Every machine of this type must carry its identification: type, serial number, year, supply, payload, mass and address. The plate lies on the machine's flat, black-painted steel deck, where people walk and sweep.

Requirements:
- Room for eight lines of up to 40 characters, with capitals 3 mm high.
- Lies across the machine's centreline. Measured forward from the machine's middle, the free strip runs from 600 to 704 mm. A name plate begins at 705 mm.
- Must not trip anyone or catch a broom.
- The deck is already painted when the plate goes on, and may not be drilled then.
- Must stay legible for the machine's life, with dust, boots and wet cleaning.
- 40 a year.

Boots and wet cleaning rule out a printed label, so the plate is stainless steel 304, which needs no coating that could wear off with the text. A blank plate would identify nothing, so the eight lines are laser-engraved, about 0.2 mm deep, before it is glued on. The program leaves them out, because the serial number differs on every plate.

Eight lines at 4.5 mm pitch take 36 mm, and 3.5 mm of margin above and below makes 43 mm. Forty characters of this height take about 108 mm, so the plate is 120 mm long. The 43 mm lies along the machine, inside the free strip.

The sheet is 1 mm thick: low enough not to trip anyone, yet stiff enough to stay flat while it is handled. The corners are rounded to 2 mm so that a broom does not catch them. There are no holes, because the deck may not be drilled; the whole back is left plain for adhesive. Laser cutting makes the outline without a tool, which suits 40 a year. It leaves sharp edges, which could cut a hand that wipes the deck, so the plate is tumbled until about 0.2 mm is off each edge, before it is engraved.

CAD program (CadQuery, mm):

```python
"""Type plate. The origin is the middle of its back, 679 mm forward of the machine's middle; +X points to the machine's rear."""

import cadquery as cq

TYPE_PLATE = (43, 120)
DATA_PLATE_T = 1
corner_radius = 2
# its text differs from plate to plate, and is laser-engraved 0.2 deep into the top
edge_break = 0.2  # by tumbling, before the text is engraved

result = (
    cq.Workplane("XY")
    .box(*TYPE_PLATE, DATA_PLATE_T, centered=(True, True, False))
    .edges("|Z")
    .fillet(corner_radius)
    .faces("|Z")
    .edges()
    .chamfer(edge_break)
)
```
